- Job: close the gearcase of a robot's right wheel arm, support its gears and carry the arm's outer pivot.
- Datum: floor plane, middle of the axle. x counts outward to the robot's right, y to the rear.
- The case ends at x = 138.5. Its outline is a belt round R15 at (y −60, z 35) and R23 at (0, 35), with an opening 1.7 mm inside that. Screws, 2.2 mm, at (−48, 54.4), (−48, 15.6), (25.6, 35).
- Gears reach x = 140.7. Two 2 mm steel pins at y = −45 and −24, z = 35, end at x = 142.25.
- The wheel's axle gear has a 5.6 mm bore, open at x = 140.7, that needs support.
- The pivot turns in an 8.4 mm bearing at x 144 to 146, on the axis y = −60, z = 35.
- With the wheel jammed, the pin at y = −24 pushes with 23 N.
- Household dust and hair; 300,000 a year.

The pins must stay parallel under load, so the lid is moulded in glass-filled nylon. It is a shallow dish with a 2.2 mm face, and its inside lies at x = 141, 0.3 mm clear of the gears.

Each pin ends in a blind seat 1.3 mm deep, of which 0.4 mm is a lead-in that finds the pin during assembly. Less its own 0.2 mm chamfer, the pin bears on 0.65 mm of the full-size part: 23 / (2 × 0.65) = 18 MPa, well within this material.

Screw holes have play, so they can't set the gears' centres. A spigot at each end does that. It enters the case's opening with 0.05 mm of clearance.

A short boss, 5.4 mm across, enters the axle gear's bore and steadies its outer end. Outside, an 8 mm stub is the pivot, with a small shoulder against the bearing's face. Stub and boss are both cored to keep the plastic thin.

The model, in OpenSCAD:

```openscad
// Right gear lid. It is drawn as the left one and mirrored, so the finished part lies at negative x: the brief's x with its sign changed.

$fn = 192;
eps = 0.01;

WALL = 2;
SCREW_CLEAR = 2.6;
WHEEL_D = 70;
AXLE_Z = WHEEL_D / 2;
ARM = 60;
WELL_X = 146;
ARM_SPLIT = 138.5;
ARM_OUT = 143.2;
ARM_WALL = 2.2;
ARM_NOSE_R = 15;
ARM_HUB_R = 23;
ARM_EARS = [[-48, 54.4], [-48, 15.6], [25.6, 35]];
ARM_STUB = 8;
WHEEL_STAGES = [[0.5, 12, 48], [0.7, 12, 48], [0.8, 13, 47]];  // module, pinion, wheel: 57.8 to 1
PIN_SEAT = 2.06;

// The centre distance of a pair of gears.
function spacing(stage) = stage[0] * (stage[1] + stage[2]) / 2;

PIVOT = [-ARM, AXLE_Z];
AXLE = [0, AXLE_Z];
WHEEL_PINS = [[-ARM + spacing(WHEEL_STAGES[0]), AXLE_Z], [-spacing(WHEEL_STAGES[2]), AXLE_Z]];

inside = ARM_OUT - ARM_WALL;
spigot = 1.2;
spigot_draft = 8;

// The modules draw in (y, z), with x as the height.

// The arm's outline from one height to another, inset by inset0 at the start and inset1 at the end.
module arm(start, end, inset0 = 0, inset1 = 0) {
    hull() {
        translate([PIVOT[0], PIVOT[1], start])
            cylinder(h = end - start, r1 = ARM_NOSE_R - inset0, r2 = ARM_NOSE_R - inset1);
        translate([AXLE[0], AXLE[1], start])
            cylinder(h = end - start, r1 = ARM_HUB_R - inset0, r2 = ARM_HUB_R - inset1);
    }
}

module arm_ears() {
    for (e = ARM_EARS)
        translate([0, 0, ARM_SPLIT])
            linear_extrude(1.8)
                hull() {
                    translate(e) circle(2.6);
                    translate([e[0] - (e[0] > 0 ? 3 : 0), e[1] - 3 * sign(e[1] - AXLE_Z)]) circle(2.8);
                }
}

// Clears the middle of the arm, so that ribs and spigots stand only at its ends.
module between() {
    y0 = PIVOT[0] + 8;
    y1 = AXLE[0] + 4;
    low = spigot + eps;
    d = low * tan(spigot_draft);
    translate([0, 2 * AXLE_Z, 0])
        rotate([90, 0, 0])
            linear_extrude(2 * AXLE_Z)
                polygon([
                    [y0 - d, ARM_SPLIT - low], [y1 + d, ARM_SPLIT - low],
                    [y1, ARM_SPLIT], [y1, inside + 1],
                    [y0, inside + 1], [y0, ARM_SPLIT]
                ]);
}

// a spigot at each end locates it in the case
module spigots() {
    low = spigot + eps;
    difference() {
        union() {
            arm(ARM_SPLIT, inside + eps, 1.6, 1.6);
            arm(ARM_SPLIT - spigot, ARM_SPLIT + eps, 1.75 + spigot * tan(spigot_draft), 1.75);
        }
        arm(ARM_SPLIT - low, inside + 1, 2.85, 2.85);
        arm(ARM_SPLIT - low, ARM_SPLIT, 2.85 - low * tan(spigot_draft), 2.85);
        between();
    }
}

// Blind holes for the gears' pins, with a lead-in.
module pin_seats(centres, mouth, floor_x) {
    r = PIN_SEAT / 2;
    for (c = centres)
        translate(c)
            rotate_extrude()
                polygon([
                    [0, mouth - eps], [r + 0.4, mouth - eps], [r + 0.4, mouth],
                    [r, mouth + 0.4], [r, floor_x], [0, floor_x]
                ]);
}

module left_gear_lid() {
    shoulder = WELL_X - WALL - 0.3;
    pivot_end = WELL_X - 1.4;
    axle_end = inside - 1.5;
    difference() {
        union() {
            difference() {
                union() {
                    arm(ARM_SPLIT, ARM_OUT, 0, (ARM_OUT - ARM_SPLIT) * tan(1));
                    arm_ears();
                }
                arm(ARM_SPLIT - eps, inside, 1.7, 1.7);
            }
            spigots();

            translate([PIVOT[0], PIVOT[1], ARM_OUT - eps]) {
                cylinder(h = shoulder - ARM_OUT + eps, r = 6);
                cylinder(h = WELL_X + 0.2 - ARM_OUT + eps, r = ARM_STUB / 2);
            }

            // carries the axle's outer end
            translate(AXLE)
                rotate_extrude()
                    polygon([
                        [0, inside - 3], [2.3, inside - 3], [2.65, inside - 2.6],
                        [2.7, inside], [2.7, inside + eps], [0, inside + eps]
                    ]);
        }

        for (e = ARM_EARS)
            translate([e[0], e[1], ARM_SPLIT - eps])
                cylinder(h = 1.8 + 2 * eps, d = SCREW_CLEAR);

        translate([PIVOT[0], PIVOT[1], inside - eps])
            cylinder(h = pivot_end - inside + eps, r1 = 2.2, r2 = 2.2 - (pivot_end - inside) * tan(1));

        translate([AXLE[0], AXLE[1], axle_end])
            cylinder(h = ARM_OUT - axle_end + eps, r1 = 1.1 - (ARM_OUT - axle_end) * tan(1), r2 = 1.1);

        pin_seats(WHEEL_PINS, inside, inside + 1.3);
    }
}

mirror([1, 0, 0])
    rotate([90, 0, 90])
        left_gear_lid();
```
